- Gives the back plate of a screen housing something to screw into, at eight places along its two sides.
- Housing: a chrome-plated ABS shell 3 mm thick. Its side walls lean outward by 3 degrees toward the back, and no screw may show outside.
- Back plate: 3 mm aluminium with 4.2 mm holes. Measured from its inner face, the housing's wall lies 11.9 mm from the hole's axis, and 10.9 mm from it 20 mm further in.
- Room: the display's frame begins 40 mm in front of the plate.
- Load: take a 100 N pull on the housing's edge, all on one block.
- The back plate comes off for service a few times in the robot's life.
- 480 a year.

No screw may pass through the chrome, so the block is bonded to the inside of the wall. It is ABS like the shell, and both grow alike with warmth. A methacrylate glue holds on the plating.

Square bar of 20 mm gives the shape with two saw cuts. One is square. The other is mitred by 3 degrees, so that the end lies flat on the leaning wall and the block's face lies flat on the plate. A moulded block would need a tool for no gain.

The glued face is 20 x 20 mm, and 100 N give 100 / 400 = 0.25 MPa of shear. The screw pulls 11.9 mm away from that face, which adds 100 x 11.9 / (20³ / 6) = 0.9 MPa at its edge. Both are well below what the glue bears.

A 2.8 mm hole takes a 3.5 x 13 tapping screw. After the 3 mm plate, 10 mm of thread are in the ABS, enough to be undone a few times. The hole runs right through, and the same block turned half round serves the other side.

CAD program (build123d, mm):

```python
"""Screw block. Glued into the housing; its outer end is mitred to the wall's draft."""

import math
from build123d import *

WALL = 3
HOUSING_W = 354
HOUSING_D = 78
HOUSING_DRAFT = 3
BACK_T = 3
BLOCK = 20
BLOCK_X = 166
PILOT = {2.2: 1.7, 2.9: 2.3, 3.5: 2.8}  # for tapping screws


def cos(angle):
    return math.cos(math.radians(angle))


def tan(angle):
    return math.tan(math.radians(angle))


def outline(plane, *corners):
    with BuildSketch(plane) as sketch:
        with BuildLine():
            Polyline(*corners, close=True)
        make_face()
    return sketch.sketch


BACK_FRONT = BACK_T - HOUSING_D  # the back plate's inner face
BLOCK_REACH = HOUSING_W / 2 - WALL / cos(HOUSING_DRAFT) - (BACK_FRONT + BLOCK / 2) * tan(HOUSING_DRAFT) - BLOCK_X

lean = BLOCK / 2 * tan(HOUSING_DRAFT)
with BuildPart() as piece:
    extrude(outline(Plane.XZ, (-BLOCK / 2, 0), (BLOCK_REACH + lean, 0), (BLOCK_REACH - lean, BLOCK), (-BLOCK / 2, BLOCK)), BLOCK / 2, both=True)
    Hole(PILOT[3.5] / 2)

result = piece.part
```
